Please design the guard that keeps hoses, tools and loose rubble out of the slew gearing of our demolition robot.

It stands on a steel deck, round the pinion. Take the pinion's axis as datum. The pinion is 80 mm over its tips and ends 39 mm above the deck; the bolt on top of it reaches 51 mm. The ring gear's axis is 252 mm away, and its tip radius is 220 mm. The mesh side must stay open.

The turret turns 57 mm above the deck. The deck's nearest edge is 57 mm from the pinion's axis, in a direction 30° to one side of the line that points straight away from the ring.

The guard carries no load beyond knocks. It lives under the covers, in oil mist and dust. We need 150 a year.

A strip round three sides of the pinion does the job, so I cut it from 3 mm S355 sheet, fold it four times and weld it to the deck.

The strip is 50 mm high. That covers the whole pinion and leaves nearly 7 mm under the turret; only the top millimetre of the bolt head stands above it.

The far wall passes 4.5 mm from the tooth tips, and the two side walls 22 mm. Between them the strip runs at a slant. A square corner would reach 71 mm towards the deck's near edge, which is only 57 mm away, and so would hang over it. The slanted wall still clears the tips by nearly 10 mm.

The open ends stop about 5 mm short of the ring's teeth. All folds have the same 4 mm inside radius, and the shape is symmetrical, so it can't be welded on the wrong way up.

CAD program (FreeCAD, mm):

```python
"""Pinion guard."""

import FreeCAD as App
import Part
from FreeCAD import Vector

T3 = 3.04
BEND_R = 4  # inside radius on the brake
GUARD_H = 50


def beside(line, distance):
    """A polyline moved to its left by distance."""
    ways = [(b - a).normalize() for a, b in zip(line, line[1:])]
    lefts = [Vector(-way.y, way.x, 0) for way in (ways[0], *ways, ways[-1])]
    return [p + (a + b) * (distance / (1 + a.dot(b))) for p, a, b in zip(line, lefts, lefts[1:])]


def strip(line, thickness, width, radius):
    """A strip of one width, folded to the left along line, its middle, about z = 0."""
    inside = beside(line, thickness / 2)
    outside = beside(line, -thickness / 2)
    corners = outside + inside[::-1]
    face = Part.Face(Part.makePolygon(corners + corners[:1]))
    face.translate(Vector(0, 0, -width / 2))
    piece = face.extrude(Vector(0, 0, width))
    for bends, bend_radius in ((inside[1:-1], radius), (outside[1:-1], radius + thickness)):
        edges = [e for e in piece.Edges if any(e.CenterOfMass.distanceToPoint(p) < 0.001 for p in bends)]
        piece = piece.makeFillet(bend_radius, edges)
    return piece


def make_pinion_guard():
    """Stands on the deck round the slew pinion; +X points away from the ring."""
    line = [(-36, -64), (10, -64), (46, -26), (46, 26), (10, 64), (-36, 64)]
    return strip([Vector(x, y, 0) for x, y in line], T3, GUARD_H, BEND_R)


result = make_pinion_guard()
Part.show(result)
```
